A centrifuge lid is held shut by two swinging hooks, 300 mm apart. A motor drives one, and a link makes the other follow. One design should serve both places, 4,000 a year.

- Datum: the pivot, with the hook locked. x to the right, y up.
- Pivot: a 7.92 mm brass post, with 4.2 mm between its shoulder and its clip.
- Striker: a bar 3 mm thick and 5 high, its lower edge at y 28 when the lid is shut. The window above it is 11 mm wide and 15 high. The bar may stand 1.5 mm high when locking starts, and must be drawn down and then stopped at y 28.
- Drive: a 20 mm eccentric with 4.5 mm throw, on a shaft at (0, -26). It swings the hook 20°, and the open hook must clear the bar by 1 mm.
- Link: a shoulder screw at (-8.3, -45.1). Its 5 mm shoulder seats on the hook, and its M4 thread passes through to a nut.
- Load: 250 N at the lid's edge becomes 250 x 453 / 406 = 279 N, possibly all on one hook.

The hook is a flat outline, so it is laser-cut from 4 mm S235. Nose, fork and bore all rub, so it is case-hardened, and the 8 mm bore is ground afterwards.

Locked, the nose lies over the bar straight above the pivot. A pull on the lid then passes through the pivot and doesn't turn the hook. The nose's underside slopes up 2.5 mm over its last 6.5 mm, and this ramp draws a high striker down. It ends 0.3 mm above the bar.

Below the bar, the jaw is an arc of 28 mm radius about the pivot, so it stops the lid at the same height whether the hook is open or locked. Swung back 20°, the nose clears the bar by about 3 mm.

The nose is 8.2 mm deep at its root: 279 x 4.5 / (4 x 8.2² / 6) = 28 MPa.

The fork is 20.2 mm wide, for 0.1 mm of play on each side of the eccentric. Its longer prong carries the link's hole. At 4.0 mm this would leave an M4 thread about 0.02 mm, less than laser-cutting can hold, so it is 4.2 mm; the screw's 5 mm shoulder still seats round it, on a rim 0.4 mm wide. On the second hook the fork stays empty.

The part in CadQuery (millimetres):

```python
"""Hook. As locked: the ramped nose lies over the striker's bar, straight above the pivot. The round jaw stops the lid; the fork takes the eccentric. The origin is the pivot, but STRIKER_TIP and HOOK_Y are heights from the centrifuge's deck."""

from math import asin, cos, sin

import cadquery as cq

STRIKER_TIP = -22
STRIKER_BAR = 5
HOOK_Y = -50
HOOK_T = 4
POST_D = 8
CRANK_DROP = 26
THROW = 4.5
JAW_R, JAW_PLAY = STRIKER_TIP - HOOK_Y, 0.3
SWING = asin(THROW / CRANK_DROP)  # to either side of plumb, in radians


def swung(x, y):
    """The point (x, y) turned about the pivot by SWING."""
    return (x * cos(SWING) - y * sin(SWING), x * sin(SWING) + y * cos(SWING))


LINK_PIN = swung(-16, -43)


def outline(*corners):
    """A plate through corners (x, y) or (x, y, radius)."""
    plate = cq.Workplane("XY").polyline([c[:2] for c in corners]).close().extrude(HOOK_T)
    for x, y, r in (c for c in corners if len(c) == 3):
        corner = cq.selectors.NearestToPointSelector((x, y, HOOK_T / 2))
        plate = plate.edges("|Z").edges(corner).fillet(r)
    return plate


grip, throat = JAW_R + STRIKER_BAR + JAW_PLAY, 4.5
jaw = outline((-13, 20), (throat, 20), (throat, grip), (-13, grip)).intersect(
    cq.Workplane("XY").circle(JAW_R).extrude(HOOK_T)
)
fork = [
    (*swung(x, y), r)
    for x, y, r in (
        (-22, -18, 8), (-22, -49, 5), (-10.1, -49, 5), (-10.1, -11, 10),
        (10.1, -11, 10), (10.1, -37, 2), (17, -37, 2), (17, -10, 8),
    )
]
body = outline(
    (23, 36, 8), (8, 41.5, 10), (-8, 41.5, 2), (-8, grip + 2.5, 1), (-1.5, grip),
    (throat, grip, 1.5), (throat, 20), (-13, 20), (-13, 0, 30), *fork,
)
holes = (
    cq.Workplane("XY")
    .circle(POST_D / 2)
    .pushPoints([LINK_PIN])
    .circle(2.1)  # clears the link screw's M4 thread, and leaves its shoulder a seat
    .extrude(HOOK_T)
)
hook = body.union(jaw).cut(holes)

result = hook
```
